Design the stop that holds back a stack of upright card blanks at a magazine's gate, while a suction arm pulls the front blank past it. Four hold the stack, whose push reaches 1,030 N if the belts under it stall. The belts push at the blanks' foot; on each side of the gate one stop stands 160 mm above it and one 730 mm. Each bolts to the front face of an aluminium upright, 40 mm wide, with one central T-slot running up it for M8 nuts. The stop must overlap the blank's side edge by 8 mm. From the slot's centre to the tip that takes 98 mm on one side of the gate and 51 mm on the other, and the overlap needs trimming by hand. With 12 cells a year, 48 are needed, and card rubs on them constantly.

One part can serve both sides if its slots reach both settings. It is a flat plate of 115 x 100 mm, with two 9 mm slots whose centre lines run from 44 to 100 mm behind the tip. They take in the 51 and 98 mm positions and leave some trim. The slots lie 60 mm apart, so two screws stop the plate from turning.

The belts push below all four fingers, so the lower two can take the whole push, 1,030 / 2 = 515 N each. The stack pushes the plate away from the upright, so the screws hold it. On the long side the push acts 94 mm from them, or 48 N m. Beside the two slots 82 mm of width remains; at 5 mm thick the stress is about 142 MPa, and stainless 304 yields at about 205 MPa.

Stainless 304 is left bare because card would rub paint off. The plate is laser-cut, with no bends, and its corners are rounded to 6 mm so they don't catch the board.

The part in FreeCAD (millimetres):

```python
"""Gate finger."""

import FreeCAD as App
import Part
from FreeCAD import Vector

CLEAR = {3: 3.4, 4: 4.5, 5: 5.5, 6: 6.6, 8: 9, 10: 11, 12: 13.5, 16: 17.5}  # ISO 273, medium
FINGER_T = 5
FINGER_SLOTS = (-30, 30)

thickness = FINGER_T
radius = 6
slots = [(CLEAR[8], Vector(44, v, 0), Vector(100, v, 0)) for v in FINGER_SLOTS]


def slot(width, a, b):
    """Cutter for a slot along x, with its end arcs centred on a and b."""
    r = width / 2
    side = Vector(0, r, 0)
    end = Vector(r, 0, 0)
    wire = Part.Wire([
        Part.LineSegment(a - side, b - side).toShape(),
        Part.Arc(b - side, b + end, b + side).toShape(),
        Part.LineSegment(b + side, a + side).toShape(),
        Part.Arc(a + side, a - end, a - side).toShape(),
    ])
    return Part.Face(wire).extrude(Vector(0, 0, thickness))


flat = Part.makeBox(115, 100, thickness, Vector(0, -50, 0))
upright = [e for e in flat.Edges if abs(e.BoundBox.ZLength - thickness) < 0.01]
flat = flat.makeFillet(radius, upright)

for width, a, b in slots:
    flat = flat.cut(slot(width, a, b))

result = flat
Part.show(result)
```
